Design the fixed shaft for a rope roller. It sits in two steel supports with 25.5 mm holes. From the first support's outer face as zero, the supports occupy 0 to 10 mm and 104 to 110 mm. The roller turns between them on two bronze bushes with 25 mm bores, which cover 10.8 to 50.8 mm and 62.8 to 102.8 mm.

The rope pulls across the roller with 14.5 kN, centred at 57 mm. The shaft must not work its way out endways, yet it has to come out for new bushes. Beyond the second support the space is open; beyond the first, another steel plate stands 110 mm away.

Service is slow and intermittent, on dusty sites. Annual need: 600.

If the whole 14.5 kN landed at mid-span, the bending moment would be 14.5 kN x 102 mm / 4 = 370 Nm, or 243 MPa on a 25 mm shaft. 42CrMo4, supplied quenched and tempered to 900 MPa, takes that with no further hardening.

The shaft starts as bright bar and is ground to 24.92 mm, which gives the bushes 0.08 mm of running play and a smooth surface.

It is held endways by a 6 mm spring pin through each end. The cross holes are 117.6 mm apart, so each pin stands 0.8 mm clear of its support. Driving out the pin at the first support frees the shaft to slide out past the second, and no thread or shoulder is needed.

The length is 136 mm, which leaves 9 mm of metal outside each hole's centre. Both ends have a 1 mm chamfer for entering the bushes, and the shaft is zinc plated.

The model, in FreeCAD:

```python
"""Idler shaft, along z; z = 0 lies 55 mm from the first support's outer face."""

import FreeCAD as App
import Part
from FreeCAD import Vector

HEAVY = 10
SHAFT_D = 25
SHAFT_PLAY = 0.08
END_PLAY = 0.8
ROLL_D = 6
MOUNT_Y = 65
INSIDE_Y = MOUNT_Y - HEAVY
SHELF_END = 165


def cross_holes(d, *heights, length=120):
    return Part.makeCompound([
        Part.makeCylinder(d / 2, length, Vector(0, -length / 2, z), Vector(0, 1, 0))
        for z in heights
    ])


def make_shaft(d, length, *pins):
    """A bar with chamfered ends, centred on z = 0; pins: diameter and place of each cross hole."""
    shaft = Part.makeCylinder(d / 2, length, Vector(0, 0, -length / 2))
    rims = [e for e in shaft.Edges if isinstance(e.Curve, Part.Circle)]
    shaft = shaft.makeChamfer(1, rims)
    for hole, z in pins:
        shaft = shaft.cut(cross_holes(hole, z))
    return shaft


IDLER_SHAFT_L = 136
IDLER_PIN = (SHELF_END - INSIDE_Y + ROLL_D) / 2 + END_PLAY

result = make_shaft(SHAFT_D - SHAFT_PLAY, IDLER_SHAFT_L, (ROLL_D, -IDLER_PIN), (ROLL_D, IDLER_PIN))
Part.show(result)
```
